- Carries torque from a gear wheel to the customer's hub, at 308 rpm either way.
- All positions are from the shaft's front tip.
- Hub: bore 60.33, 120 long, key 15.88, drawn on by an M20 screw.
- Seal: 68 mm lip, body from 126 to 136.
- Front taper bearing: bore 70; inner ring from 152.25 to 176.25, with a 0.5 mm grease ring behind it.
- Wheel: bore 65, hub from 195 to 271, key 18 x 11 x 70.
- Rear taper bearing: bore 60, inner ring from 289.25 to 311.25; a loose spacer fills the gap to the wheel.
- Another shaft's nose begins at 318.
- Loads: 670 N m; 10 kN sideways at 60; tooth forces at 233 of 7.6 kN tangential, 2.9 kN radial and 2.2 kN endwise.
- Oil inside, dust outside. 600 a year.

Everything slides on from one end or the other, so the diameters rise from both ends to a single collar. From the tip they go 60.3, 68, 70 and 82 mm; from the rear, 60, 65 and 82 mm. The collar gives the front bearing and the wheel their shoulders.

The side pull makes about 1.17 kN m at the front bearing's shoulder. Put wholly on the wheel's keyed seat, that would be about 50 MPa in bending, with 13 MPa of shear from the torque. 42CrMo4 turned from heat-treated bar takes this easily. The seal track is induction hardened, and the seats are ground.

The wheel's seat is 65.04 mm and the bearing seats are 0.02 mm oversize, for a firm grip. The front keyway is open at the tip and 110 mm long. The tip has an M20 thread with a centre sink, which also supports the shaft for grinding.

The part in build123d (millimetres):

```python
"""Output shaft, along z. Its tip is at z = -160: add 160 to z for the brief's positions."""

import math
from build123d import *

EDGE = 0.4
NOSE_X = -35
TIGHT, SNUG = 0.04, 0.02  # interference of the wheel; of the bearings
OUT_FRONT, OUT_REAR = (70, 125, 26.25, 24, 21, 12.9, 20, 16), (60, 110, 23.75, 22, 19, 11.8, 19, 15)  # 30214, 30212
OUT_CUP = -10
WALL_CUP = 153
GREASE_T = 0.5
OUT_SEAL = (68, 90, 10)
TIP_X, END_D, END_L = -160, 60.325, 120  # 2 3/8 in
END_THREAD, END_CORE, END_SINK, END_TAP, END_DRILL = 20, 17.5, 25, 42, 53  # M20, with the depths of DIN 332
END_KEY = 15.875
END_KEY_DEPTH = 9
END_KEY_L = 110
OUT_HUB, OUT_SEAT, OUT_COLLAR, OUT_KEY = (35, 111, 100), 65, 82, (18, 11, 70, 7, 4.4)
CENTRE_D = 8
DOWN = (Align.CENTER, Align.CENTER, Align.MAX)


def rounded(points):
    """A face from corners (u, v) or (u, v, radius)."""
    with BuildSketch() as face:
        with BuildLine():
            Polyline([p[:2] for p in points], close=True)
        make_face()
        for p in points:
            if len(p) > 2:
                fillet(face.vertices().sort_by_distance((*p[:2], 0))[0], p[2])
    return face.sketch


def turned(profile):
    """A body of revolution about z from corners (diameter, z) or (diameter, z, radius)."""
    with BuildPart() as body:
        with BuildSketch(Plane.XZ):
            add(rounded([(d / 2, *rest) for d, *rest in profile]))
        revolve(axis=Axis.Z)
    return body.part


def drilled(d, depth, thread=None, tapped=0):
    """A blind hole down from z = 0 with its drill point, and a plain thread in its mouth."""
    mouth = [(thread, 0), (thread, -tapped), (d, -tapped)] if thread else [(d, 0)]
    return turned([(0, 0), *mouth, (d, -depth), (0, -depth - d / 2 * math.tan(math.radians(20)))])


def seat(d, start, shoulder, lead_in=1):
    """A ground seat, from its lead-in to the grinding relief at its shoulder."""
    way = math.copysign(1, shoulder - start)
    relief = round(d, 1) - 0.6
    return [(round(d, 1) - 2 * min(lead_in, 1.2), start), (d, start + way * lead_in),
            (d, shoulder - way * 3), (relief, shoulder - way * 1.8), (relief, shoulder, 0.8)]


def collar(d, z, way):
    return [(d - 1, z), (d, z + way * 0.5)]


def key_seat(d, hub, key):
    """The floor of a shaft's keyway, under the middle of a hub."""
    return Plane((d / 2 - key[3], 0, (hub[0] + hub[1]) / 2), x_dir=(0, 0, 1), z_dir=(1, 0, 0))


def centre_hole(z, way):
    return [(0, z + way * CENTRE_D / 2 / math.tan(math.radians(30))), (CENTRE_D, z)]


OUT_CONES = OUT_CUP + OUT_FRONT[2], WALL_CUP - OUT_REAR[2]
OUT_TRACK = OUT_CUP - 3
SHOULDER, *SEAL_TRACK = seat(OUT_SEAL[0], TIP_X + END_L, OUT_TRACK, 3)[:-1]
OUTPUT_FRONT = [*seat(END_D, TIP_X, TIP_X + END_L, 1.2), (*SHOULDER, EDGE), *SEAL_TRACK,
                *seat(OUT_FRONT[0] + SNUG, OUT_TRACK, OUT_CONES[0] + GREASE_T, 3), *collar(OUT_COLLAR, OUT_CONES[0] + GREASE_T, 1)]
OUTPUT_REAR = [*seat(OUT_REAR[0] + SNUG, WALL_CUP - 1, OUT_HUB[1] - 1), *seat(OUT_SEAT + TIGHT, OUT_HUB[1] - 1, OUT_HUB[0]),
               *collar(OUT_COLLAR, OUT_HUB[0], -1)]

with BuildPart() as shaft:
    add(turned([(0, TIP_X), *OUTPUT_FRONT, *OUTPUT_REAR[::-1], *centre_hole(WALL_CUP - 1, -1)[::-1]]))
    with Locations(Pos(0, 0, TIP_X) * Rot(180, 0, 0)):
        add(drilled(END_CORE, END_DRILL, END_THREAD, END_TAP), mode=Mode.SUBTRACT)
        Cone(0, END_SINK / 2, END_SINK / 2 / math.tan(math.radians(30)), align=DOWN, mode=Mode.SUBTRACT)
    with BuildSketch(Plane((END_D / 2 - END_KEY_DEPTH, 0, TIP_X), x_dir=(0, 0, 1), z_dir=(1, 0, 0))):
        SlotOverall(2 * END_KEY_L, END_KEY)
    with BuildSketch(key_seat(OUT_SEAT, OUT_HUB, OUT_KEY)):
        SlotOverall(OUT_KEY[2], OUT_KEY[0])
    extrude(amount=END_KEY_DEPTH + 1, mode=Mode.SUBTRACT)
    chamfer([e for e in shaft.edges(Select.NEW) if abs(math.hypot(e.center().X, e.center().Y) - END_D / 2) < 0.01 and e.center().Z < NOSE_X], EDGE)

result = shaft.part
```
